Two arms on each underwater drone are in plain sight where they leave the motor pods. Each needs a collar there to finish the joint's look. It carries no load.

- The arm is an anodised aluminium bar, 10 x 25 mm in section with 4 mm corner radii, and 28 mm long.
- The collar stands square to the arm, its near face 4 mm from the pod.
- It goes on over the arm's free end before the arm is mounted.
- It must not rattle, and must not set up corrosion with the arm in sea water.
- 2,000 a year.

With no load to carry, a flat plate is enough. I laser-cut it from 1.52 mm 5052-H32, since aluminium on aluminium makes next to no galvanic couple, and anodise it.

The window is 10.6 x 25.6 mm with 4 mm corners, which leaves 0.3 mm on each side. An extruded bar can be 0.2 mm over size and a laser-cut window 0.1 mm under: with a window of 10.2 x 25.2 mm such a pair would be 0.1 mm short of going together, while this one still has 0.3 mm of play in all. The plate slides along the arm and the gap of 0.3 mm fills with adhesive, which also stops any rattle. Until the adhesive sets, a jig holds the plate square to the arm and 4 mm from its pod end.

Outside, the plate measures 26 x 32 mm: 8 mm beyond the arm's broad faces and 3.5 mm beyond its narrow ones. Each long edge has two round scallops, which are there for looks only. They leave 3.7 mm of metal beside the window, so the plate stays stiff enough to handle and tumble.

CAD program (build123d, mm):

```python
"""Arm saddle, drawn in its place: X runs along the arm from the motor's axis, with the pod's face at X = 24, and the arm's middle lies at Z = -48.5."""

from collections import namedtuple
from build123d import *

X, Y, Z = Vector(1, 0, 0), Vector(0, 1, 0), Vector(0, 0, 1)
Sheet = namedtuple("Sheet", "plane thickness outline flanges holes drilled slots windows", defaults=((), (), (), (), ()))
SADDLE_X, SADDLE_T = 28, 1.52  # the scalloped plate at the root of each aft arm
ARM_Z = -48.5
ARM_W = 25
ARM_T = 10
LEAD_D = 5


def oblong(x, y, w, h, r=0):
    return [(x + i * w / 2, y + j * h / 2, *([r] if r else [])) for i, j in ((-1, -1), (1, -1), (1, 1), (-1, 1))]


ARM_SADDLE = Sheet(Plane((SADDLE_X, 0, ARM_Z), x_dir=Y, z_dir=X), SADDLE_T, oblong(0, 0, ARM_T + 16, ARM_W + 7, 2), windows=[oblong(0, 0, ARM_T + 0.6, ARM_W + 0.6, 4)])  # 0.3 a side takes up the tolerances of bar and cut, and holds the adhesive


def rounded(points):
    """A face through corners (x, y) or (x, y, radius)."""
    if sum(a[0] * b[1] - b[0] * a[1] for a, b in zip(points, [*points[1:], points[0]])) < 0:
        points = points[::-1]
    face = Face(Wire.make_polygon([p[:2] for p in points]))
    for p in points:
        if len(p) > 2:
            face = face.fillet_2d(p[2], [face.vertices().sort_by_distance((*p[:2], 0))[0]])
    return face


def leaves(sheet):
    """The base and each flange of a sheet piece: its plane, and its outline with holes."""
    t, out = sheet.thickness, [(sheet.plane, rounded(sheet.outline))]
    for f in sheet.flanges:
        a, b = (sheet.plane.from_local_coords(p) for p in (f.start, f.end))
        along, up, width = (a - b).normalized(), sheet.plane.z_dir, (b - a).length
        root = b + up.cross(along) * (2 * t if f.way > 0 else t) + up * (2 * t if f.way > 0 else -t)
        edge = [(width, 0), *([(width, 2), (width + f.flare, 2, 2)] if f.flare else []), (width + f.flare, f.length, 3)]
        out.append((Plane(root, x_dir=along, z_dir=along.cross(up * f.way)), rounded([*edge, *((width - p[0], *p[1:]) for p in edge[::-1])])))
    for plane, face in out:
        for p, q in ([plane.to_local_coords(p) for p in slot] for slot in sheet.slots):
            if -0.1 < p.Z < t + 0.1 and face.is_inside((p.X, p.Y, 0)):
                face = (face - Plane((p.X, p.Y, 0), x_dir=(q.X - p.X, q.Y - p.Y, 0), z_dir=Z) * rounded(oblong(10, 0, 20 + LEAD_D, LEAD_D, 2))).face()
        spots = [(plane.to_local_coords(p), d) for p, d in sheet.holes]
        rims = [Wire.make_circle(d / 2, Plane((p.X, p.Y, 0))) for p, d in spots if -0.1 < p.Z < t + 0.1 and face.is_inside((p.X, p.Y, 0))]
        yield plane, Face(face.outer_wire(), rims + [rounded(w).outer_wire() for w in sheet.windows if plane is sheet.plane])


def saddle_outline():
    with BuildSketch() as outline:
        add(next(leaves(ARM_SADDLE))[1])
        with GridLocations(ARM_T + 17, 13, 2, 2):
            Circle(4.5, mode=Mode.SUBTRACT)
    return outline.sketch


with BuildPart() as saddle:
    extrude(ARM_SADDLE.plane * saddle_outline(), SADDLE_T, dir=X)

result = saddle.part
```
